This wall closes the rear of a box-shaped carriage that hangs on a greenhouse rail. Datum: underside of the carriage floor, at mid-width.

- The box is 195 mm wide and 202 mm high. The floor's rear edge is turned up 18 mm, and the wall continues from there.
- A channel for the rail, 75 mm wide inside, runs through the box. Its floor lies at 122 mm and it is open above.
- Side covers seal on foam, which needs a seat 15 mm wide. On each side an M4 rivet nut with a 6 mm body sits 7 mm in from the rear face, 103 mm up.
- An M18 sensor looks out 71 mm to one side, 161 mm up.
- Two M4 press-in studs for buffers sit 32 mm to each side, 90 mm up.
- End-stop buffers strike 50 mm to each side, 188 mm up, with about 115 N.
- Drips and spray; 60 a year.

The wall is DC01 sheet, 1.2 mm thick, cut by laser and folded once along each side. The shop can do this without tooling, and the steel welds to the floor and channel before one powder coat covers all of them.

Each side flange is 18 mm deep. It gives the foam its seat, takes the rivet nut and stiffens the wall. The nut's 6 mm hole begins only 1.3 mm from the bend, so it is drilled after folding, which would otherwise pull it out of round.

The rail's opening is 75 mm wide from 122 mm up, with 1.5 mm corners. The end-stop buffers' centres land 12.5 mm outside its edge, close to the welded channel, which stiffens the thin sheet. The sensor gets an 18.5 mm hole, and the buffer studs 4 mm holes.

Edges that a hand can meet are broken by 0.3 mm, which also helps the coat to cover them.

CAD program (CadQuery, mm):

```python
"""Rear wall."""

import cadquery as cq

RIVET_NUT_HOLE = 6
BODY_L, BODY_W, BODY_H = 210, 195, 202
SHEET, SHEET_R = 1.2, 1.5
EDGE_BREAK = 0.3  # on the shell's free cut edges
FLANGE = 18
SLOT_W, SLOT_Z = 75, 122
COVER_SCREWS = [(-98, 103), (0, 11), (98, 103)]
END_SENSOR = (71, 161)
END_SENSOR_HOLE = 18.5
PUSHER_Y, PUSHER_Z = 32, 90  # the studs for the two buffers

PUSHERS = [(side * PUSHER_Y, PUSHER_Z) for side in (-1, 1)]
OUTSIDE = cq.Workplane("YZ", origin=(-BODY_L / 2, 0, 0))


def wall_block(inset, radius):
    """A block as deep as the flanges, inset from the body's outside, with its rear corners rounded."""
    return (
        cq.Workplane("XY", origin=(-BODY_L / 2 + inset, 0, FLANGE))
        .box(FLANGE - inset, BODY_W - 2 * inset, BODY_H - FLANGE, centered=(False, True, False))
        .edges("|Z and <X")
        .fillet(radius)
    )


def is_free(edge):
    """The cut edges of the wall that a hand meets: flanges, top, and the outer rim of the rail's opening."""
    tol = 0.01
    x, y, z = edge.Center().toTuple()
    flange = x > -BODY_L / 2 + FLANGE - tol
    slot = x < -BODY_L / 2 + tol and abs(y) < SLOT_W / 2 + tol and z > SLOT_Z - tol
    top = z > BODY_H - tol
    return edge.Length() > SHEET_R and (flange or slot or top)


slot = (
    cq.Workplane("XY", origin=(-BODY_L / 2, 0, SLOT_Z))
    .box(FLANGE, SLOT_W, BODY_H, centered=(False, True, False))
    .edges("|X and <Z")
    .fillet(SHEET_R)
)
cover_screws = (
    cq.Workplane("XZ")
    .pushPoints(COVER_SCREWS)
    .circle(RIVET_NUT_HOLE / 2)
    .extrude(BODY_W, both=True)
)

# Welded on the floor's turned-up rear edge
wall = (
    wall_block(0, SHEET_R + SHEET)
    .cut(wall_block(SHEET, SHEET_R))
    .cut(slot)
    .copyWorkplane(OUTSIDE)
    .moveTo(*END_SENSOR)
    .circle(END_SENSOR_HOLE / 2)
    .cutBlind(FLANGE)
    .cut(cover_screws)
)
wall = wall.edges().filter(is_free).chamfer(EDGE_BREAK)
wall = wall.copyWorkplane(OUTSIDE).pushPoints(PUSHERS).circle(4 / 2).cutBlind(FLANGE)

result = wall
```
